- The moving table of a miniature stage; 1,000 a year.
- Datum: centre of the guide block's top face, y along the travel, motor at -y.
- Block: 20 x 28.9, four M3 threads, 3 deep, at x ±7.5, y ±5.
- Drive screw: 6 across, along y at z 6.5.
- Nut, entering from the motor's side: barrel 9.9 across, 12 long overall; flange 3 thick, 22.5 across with flats 12 apart above and below, its corners rounded to 2. Two M3 countersunk screws, 16 apart, reach 4.8 beyond the flange.
- Stops: flat plates 90 apart, with 50 of stroke and at least 5 to spare. On the far plate a bearing, 13 across on the screw's axis, may stand out by 0.6. Neither nut nor bearing may take the blow.
- The base's walls end at z -1. Width up to 34.
- Tools are fixed on top with M3: 2 kg, and 75 N along y.

The nut, block screws and tool screws all share one small block, so it is milled from 6061-T6 bar. At 33.5 long it leaves 56.5 mm between the plates.

The height of 15 follows from the nut: its pocket reaches z 12.75, leaving 2.25 mm under the table. The pocket is 3.6 deep, which sinks the flange 0.6 mm below the face that meets the stop. It opens through the underside, because a closed one would leave a lip only 0.25 thick.

A 10 mm bore takes the barrel and lets the screw through. The block's screws pass beside it with 0.8 mm of wall, and their heads lie in counterbores 3.5 deep. Four M3 threads for tools, 4.5 deep, lie outside them on 20 x 21.

The far face has a relief, 14 wide and 1 deep, round the screw's axis. It clears a bearing that stands 0.6 proud, so metal meets the plate.

The part in CadQuery (millimetres):

```python
"""Carriage."""

import cadquery as cq

EDGE = 0.3  # chamfer on edges and lead-ins
CORNER = 0.5  # radius on the outlines of plates and carriage
AXIS = 21  # height of the screw above the base's underside
WIDTH = 30  # base, plates and carriage
M14, M2, M25, M3, M4, M15 = 1.4, 2, 2.5, 3, 4, 15
PITCH = {M14: 0.3, M2: 0.4, M25: 0.45, M3: 0.5, M4: 0.7, M15: 0.5}
CLEAR = {M2: 2.2, M25: 2.7, M3: 3.4}
TAP_ROOM = 2  # pitches drilled beyond a blind thread
BLOCK_TOP = 10
BLOCK_HOLES = (15, 10)
RAIL_SEAT = 4.5
CARRIAGE_L, CARRIAGE_H = 33.5, 15
CARRIAGE_BORE = 6
CARRIAGE_SINK = 3.5
TABLE_HOLES, TABLE_THREAD = (20, 21), 4.5  # depth
FLANGE_D, FLANGE_H, FLANGE_R, FLANGE_T = 22.5, 12, 2, 3  # thickness
FLANGE_PLAY, FLANGE_SUNK = 0.25, 0.6
NUT_BORE = 10
NUT_SCREWS = 16
NUT_THREAD = 5.6
STOP_RELIEF_W, STOP_RELIEF_DEPTH = 14, 1  # the far face clears the floating end bearing and stops on the plate
TABLE_SEAT = RAIL_SEAT + BLOCK_TOP
POCKET_DEPTH = FLANGE_SUNK + FLANGE_T

NUT_POINTS = [(side * NUT_SCREWS / 2, 0) for side in (-1, 1)]


def flange_outline(play=0, below=FLANGE_H / 2):
    """A disc with two flats and rounded corners; with play, its pocket."""
    height = below + FLANGE_H / 2 + play
    return (
        cq.Sketch()
        .circle(FLANGE_D / 2 + play)
        .push([(0, height / 2 - below)])
        .rect(2 * FLANGE_D, height, mode="i")
        .reset()
        .vertices(">Y or <Y")
        .fillet(FLANGE_R + play)
        .reset()
    )


def flange_pocket():
    return flange_outline(FLANGE_PLAY, FLANGE_D / 2 - 1)  # it opens through the carriage's underside


def drilled(d, depth):
    """How deep the tap drill goes for a thread of that depth."""
    return depth + TAP_ROOM * PITCH[d]


nut_face = cq.Workplane("XZ", origin=(0, -CARRIAGE_L / 2, AXIS - TABLE_SEAT))

carriage = (
    cq.Workplane("XY")
    .box(WIDTH, CARRIAGE_L, CARRIAGE_H, centered=(True, True, False))
    .edges("|Z")
    .fillet(CORNER)
    .faces("<Z or >Z")
    .edges()
    .chamfer(EDGE)
)
carriage = (
    carriage.copyWorkplane(cq.Workplane("XY", origin=(0, 0, CARRIAGE_H)))
    .rarray(*BLOCK_HOLES, 2, 2)  # size 9 guide block
    .cboreHole(CLEAR[M3], CARRIAGE_BORE, CARRIAGE_SINK)
    .rarray(*TABLE_HOLES, 2, 2)
    .hole(M3, TABLE_THREAD)
    .rarray(*TABLE_HOLES, 2, 2)
    .hole(M3 - PITCH[M3], drilled(M3, TABLE_THREAD))
)
carriage = carriage.cut(nut_face.placeSketch(flange_pocket()).extrude(-POCKET_DEPTH))
carriage = (
    carriage.copyWorkplane(nut_face.workplane(offset=-POCKET_DEPTH))
    .cskHole(NUT_BORE, NUT_BORE + 2 * EDGE, 90)
    .pushPoints(NUT_POINTS)
    .hole(M3, NUT_THREAD)
    .pushPoints(NUT_POINTS)
    .hole(M3 - PITCH[M3], drilled(M3, NUT_THREAD))
)

# Round the screw's axis, and open through the carriage's underside.
stop_relief = (
    cq.Workplane("XZ", origin=(0, CARRIAGE_L / 2, AXIS - TABLE_SEAT))
    .center(0, -STOP_RELIEF_W / 4)
    .slot2D(STOP_RELIEF_W / 2 + STOP_RELIEF_W, STOP_RELIEF_W, 90)
    .extrude(STOP_RELIEF_DEPTH)
)
carriage = carriage.cut(stop_relief)

result = carriage
```
